Each air muscle of a walking robot ends in an eye, which this piece ties to the thigh's lever.

Requirements, from the lever's top face:
- The eye is 5 mm thick and 9 mm across, with a hole for a 4 × 12 mm dowel. The dowel's axis is 12 mm up.
- The muscle's body, 10 mm across, begins 6.5 mm from that axis, and swings fore and aft.
- An M4 stud comes up through the lever and enters by 5 mm.
- The lever is 12 mm wide, and nothing may stand out beyond its sides.
- The pull reaches 280 N, at every step.
- Four a year.

I mill this fork from 7075, because a small thread that is pulled at every step deserves a strong alloy.

It is 12 mm thick, as wide as the lever and as long as the dowel, which is pressed into a hole 0.02 mm under size and so needs no clips. The slot is 5.3 mm, 0.15 mm of play on each side of the eye, and leaves cheeks of 3.35 mm. The dowel presses on them with 280 / (2 × 3.35 × 4) = 10 MPa.

The slot's floor is 6 mm up, so the eye's rim clears it by 1.5 mm, and below it there is depth for the stud's 5 mm of thread. The M4 thread runs right through into the slot, which is easier to tap than a blind hole.

The top is rounded to 5 mm about the dowel. The muscle's body therefore keeps its 1.5 mm of clearance however far it swings.

The model, in build123d:

```python
"""Clevis."""

from functools import cache
from build123d import *

SIDES = LEFT, RIGHT = -1, 1
TUBE = 25
TIGHT = 0.02
CLEVIS_W = 10
CLEVIS_T = 12
CLEVIS_PIN_Z = 12
CLEVIS_SLOT = 5.3
CLEVIS_FLOOR = 6
CLEVIS_PIN = 4
FLIP = Rot(180, 0, 0)
ABOUT = Rot(0, 0, 180)
TO_Y = {LEFT: Rot(90, 0, 0), RIGHT: ABOUT * Rot(90, 0, 0)}  # turn z to that side, and y up
STAND, HANG = (Align.CENTER, Align.CENTER, Align.MIN), (Align.CENTER, Align.CENTER, Align.MAX)


def side(z, x=0, width=TUBE, way=LEFT):
    """A mouth on the left or right face of an upright bar."""
    return Pos(x, way * width / 2, z) * TO_Y[way]


def hole(d, depth, *mouths, lead=0):
    with Locations(*mouths):
        Cylinder(d / 2, depth, align=HANG, mode=Mode.SUBTRACT)
        if lead:
            Cone(d / 2, d / 2 + lead, lead, align=HANG, mode=Mode.SUBTRACT)


@cache
def make_clevis():
    with BuildPart() as clevis:
        with BuildSketch(Plane.XZ):
            Rectangle(CLEVIS_W, CLEVIS_PIN_Z, align=(Align.CENTER, Align.MIN))
            with Locations((0, CLEVIS_PIN_Z)):
                Circle(CLEVIS_W / 2)
        extrude(amount=CLEVIS_T / 2, both=True)
        with Locations((0, 0, CLEVIS_FLOOR)):
            Box(CLEVIS_W, CLEVIS_SLOT, CLEVIS_PIN_Z, align=STAND, mode=Mode.SUBTRACT)
        hole(CLEVIS_PIN - TIGHT, CLEVIS_T, side(CLEVIS_PIN_Z, 0, CLEVIS_T))
        hole(4, CLEVIS_FLOOR, FLIP)
    return clevis.part


result = make_clevis()
```
